All cables of a CNC router end behind its rear rail, in an enclosure that takes the plugs of a separate control cabinet. The rail's flat face is 40 mm high; its two slots for M5 nuts, 9.2 mm wide at the mouth and 6.1 mm deep, run at heights 10 and 30, and sheets slide over the top at 52. The enclosure holds five round sockets (16 mm thread, nuts 18 mm across flats, 12 mm deep behind the panel) and a snap-in IEC C14 inlet, which needs a 27.5 × 20 mm cut-out in a 2 mm panel. A 15 mm bundle arrives from one end, centred at height 14.5 and 8.9 mm off the rail. Its 5 mm motor cables need bends of 25 mm radius. The 230 V cord, 6 mm, and a 3 mm earth wire continue to the inlet and must be kept apart from the low voltage. On its way the earth stops at an M5 screw that earths the rail; it sits in the upper slot inside the enclosure, 76 mm from the middle on the inlet's side, and with its wire's tag stands 6.6 mm off the rail. Dusty room; 80 a year.

Because mains ends inside, I print this in flame-retardant ABS, lying on its panel, so that the panel comes out flat and the walls need no support. The rail's face covers the open side and saves a lid, but it does not close the box: both slots, 9.2 mm wide and 6.1 mm deep, run on under the end walls and the partition, and the notches stay open round the cables. Left open, these gaps would let dust reach the mains terminals. So both slots are stopped at each of these three walls with a 10 mm plug of neutral-cure silicone, and the notches are filled with it round the cables. In the upper slot the nuts of the box's own screws lie under the end walls, so there the plugs go in from outside, against the wall, once the screws are tight. The other plugs and the notches are filled first, a little proud, and the box is pressed on while they are wet, because the partition is out of reach afterwards. Whoever takes the box off must cut the silicone and lay it afresh.

At 38 mm high it stays under the sheets. The depth of 53 mm comes from the cables: behind the 2 mm panel and the 12 mm sockets, 30 mm is left to the bundle's centre, enough for the 25 mm bend. Sockets stand 24 mm apart, which keeps their nuts' corners about 3 mm clear of each other.

A 2.4 mm partition gives the inlet a room of its own. The bundle is laid into a notch in the end wall, and cord and earth into a smaller one in the partition, so no cable has to be threaded. The cord crosses about 130 mm of the sockets' room, where only its sheath parts it from the low voltage; it must be stripped only beyond the partition. Two full-depth columns, 184 mm apart, take the clamping force of the M5 screws.

The part in FreeCAD (millimetres):

```python
"""Connector box. Its panel lies on z = 0, and the rear rail covers its open side at z = 53.
Silicone stops the rail's slots at the end walls and the partition, and fills the notches round the cables.

Seen from the rail, x runs right and y up; y = 0 is at height 20."""

import FreeCAD as App
import Part
from FreeCAD import Vector

CELL = 20
M3 = 3
M4 = 4
M5 = 5
CLEAR = {M3: 3.4, M4: 4.5, M5: 5.5}
CROSS_H = 2 * CELL
UPPER_SLOT = CROSS_H - CELL / 2
BOX_L = 196
BOX_DEPTH = 53
BOX_H = 38
BOX_WALL = 2.4
BOX_PANEL = 2
BOX_SCREWS, BOX_COLUMN, BOX_PARTITION = 184, 11, 37  # the mains has a room of its own, right of the partition
SOCKETS = 5
SOCKET_FIRST = -74
SOCKET_PITCH = 24
SOCKET_HOLE = 16.3
INLET_X = 62
INLET_CUT = (27.5, 20)
MOTOR_CABLE, SWITCH_CABLE, MAINS_CORD, EARTH_WIRE = 5, 3, 6, 3
X_BUNDLE, BRACE_BUNDLE, Y_BUNDLE = 12, 13, 15  # bores of the clips, which squeeze bundles of 12.3, 13.8 and 15.3
CLIPS = {Y_BUNDLE: (1.4, 12, 15.5, 5.3), BRACE_BUNDLE: (1.4, 12, 14.5, 5.3), X_BUNDLE: (1.2, 10, 14, 4.4),  # P-clips: band, width, cable to screw, hole
         MAINS_CORD: (1.2, 10, 11, 4.4), MOTOR_CABLE: (1.2, 10, 10.5, 4.4), SWITCH_CABLE: (1.2, 10, 9.5, 4.4)}
CLIP_OUT, CLIP_REACH = Y_BUNDLE / 2 + CLIPS[Y_BUNDLE][0], CLIPS[Y_BUNDLE][2]


def rounded_box(length, width, height, radius, x=0, y=0, z=0):
    """Box with rounded upright edges, centred on x and y, standing on z."""
    block = Part.makeBox(length, width, height, Vector(x - length / 2, y - width / 2, z))
    upright = [e for e in block.Edges if abs(e.CenterOfMass.z - z - height / 2) < 1e-4]
    return block.makeFillet(radius, upright)


# Takes the cables of the control box
columns = [(k * BOX_SCREWS / 2, UPPER_SLOT - CROSS_H / 2) for k in (-1, 1)]
box = rounded_box(BOX_L, BOX_H, BOX_DEPTH, 4)

room = rounded_box(BOX_L - 2 * BOX_WALL, BOX_H - 2 * BOX_WALL, BOX_DEPTH, 1.6, z=BOX_PANEL)
for k in (-1, 1):  # columns for the screws
    room = room.cut(rounded_box(BOX_L - BOX_SCREWS + BOX_COLUMN, BOX_H - 2 * columns[0][1] + BOX_COLUMN, BOX_DEPTH, 4,
                                k * BOX_L / 2, BOX_H / 2, BOX_PANEL))
room = room.cut(Part.makeBox(BOX_WALL, BOX_H, BOX_DEPTH, Vector(BOX_PARTITION - BOX_WALL / 2, -BOX_H / 2, BOX_PANEL)))
box = box.cut(room)

for x, y in columns:
    box = box.cut(Part.makeCylinder(CLEAR[M5] / 2, BOX_DEPTH, Vector(x, y, 0)))

for k in range(SOCKETS):
    box = box.cut(Part.makeCylinder(SOCKET_HOLE / 2, BOX_PANEL, Vector(SOCKET_FIRST + k * SOCKET_PITCH, 0, 0)))
box = box.cut(rounded_box(*INLET_CUT, BOX_PANEL, 1, INLET_X))

for x, width in ((-BOX_L / 2, Y_BUNDLE), (BOX_PARTITION - BOX_WALL, MAINS_CORD + EARTH_WIRE)):  # notches that the cables are laid in
    y = UPPER_SLOT - CLIP_REACH - CROSS_H / 2
    r = (width + 1) / 2
    low, high = BOX_DEPTH - CLIP_OUT, BOX_DEPTH + CLIP_OUT
    a, b = Vector(x, y - r, low), Vector(x, y + r, low)
    c, d = Vector(x, y + r, high), Vector(x, y - r, high)
    outline = Part.Wire([Part.Arc(a, Vector(x, y, low - r), b).toShape(),
                         Part.LineSegment(b, c).toShape(),
                         Part.LineSegment(c, d).toShape(),
                         Part.LineSegment(d, a).toShape()])
    box = box.cut(Part.Face(outline).extrude(Vector(2 * BOX_WALL, 0, 0)))

result = box.removeSplitter()
Part.show(result)
```
